The frame of a towed roller has an arm on each side that pulls the axle along. With the axle's centre as datum, the arm's front end butts against the flat rear face of a 25 mm square cross member, 340 mm ahead. At the rear it hangs under a lug 25 mm wide and 10 mm thick. The lug's underside is 5 mm below the axle's centre, and an M10 bolt passes down through it 72 mm ahead. A 34 mm round sleeve on the axle must stay clear. A jerk puts 625 N along the arm, in pull or push. The frame stands outdoors, nose down when parked, and must not collect water. 4,000 arms a year are needed.

Square tube suits both ends: a square-cut face to weld to the cross member, and a flat top for the lug. I use S355 tube, 25 x 2 mm, the same outside size as the cross member, sawn to 305 mm. Its rear end stops 18 mm short of the sleeve.

An 11 mm hole for the M10 bolt goes through top and bottom, 268 mm from the front. The lug sits 17.5 mm above the tube's centre line, so the jerk adds 10.9 Nm of bending there. Together with the direct pull that makes about 20 MPa at the hole.

The weld closes the front end, which is also the low end when parked. A 5 mm drain in the underside, 12 mm from the front, lets water out. The rear end stays open.

The part in CadQuery (millimetres):

```python
"""Side arm.

x = 0 is the front end, 340 mm ahead of the axle's centre; x runs back toward the axle.
z = 0 is the tube's centre line, 17.5 mm below the axle's centre; z points up.
"""

import cadquery as cq

TUBE, TUBE_WALL, TUBE_R = 25, 2, 3
CROSS_FRONT = 365
ARM_L = 305
ARM_FRONT = CROSS_FRONT - TUBE
LUG_BOLT_Y = 72
M10_HOLE = 11
DRAIN_D, DRAIN_X = 5, 12  # under the closed, low end of each arm


def square_tube(length, holes, hole_d):
    """Along x from 0, with bolt holes along z."""
    bore = TUBE - 2 * TUBE_WALL
    inside = (
        cq.Workplane("XY")
        .box(length, bore, bore, centered=(False, True, True))
        .edges("|X")
        .fillet(TUBE_R - TUBE_WALL)
    )
    bolts = (
        cq.Workplane("XY")
        .pushPoints([(x, 0) for x in holes])
        .circle(hole_d / 2)
        .extrude(TUBE, both=True)
    )
    return (
        cq.Workplane("XY")
        .box(length, TUBE, TUBE, centered=(False, True, True))
        .edges("|X")
        .fillet(TUBE_R)
        .cut(inside)
        .cut(bolts)
    )


ARM_HOLES = [ARM_FRONT - LUG_BOLT_Y]

drain = (
    cq.Workplane("XY", origin=(DRAIN_X, 0, -TUBE / 2))
    .circle(DRAIN_D / 2)
    .extrude(TUBE / 2)
)
arm = square_tube(ARM_L, ARM_HOLES, M10_HOLE).cut(drain)

result = arm
```
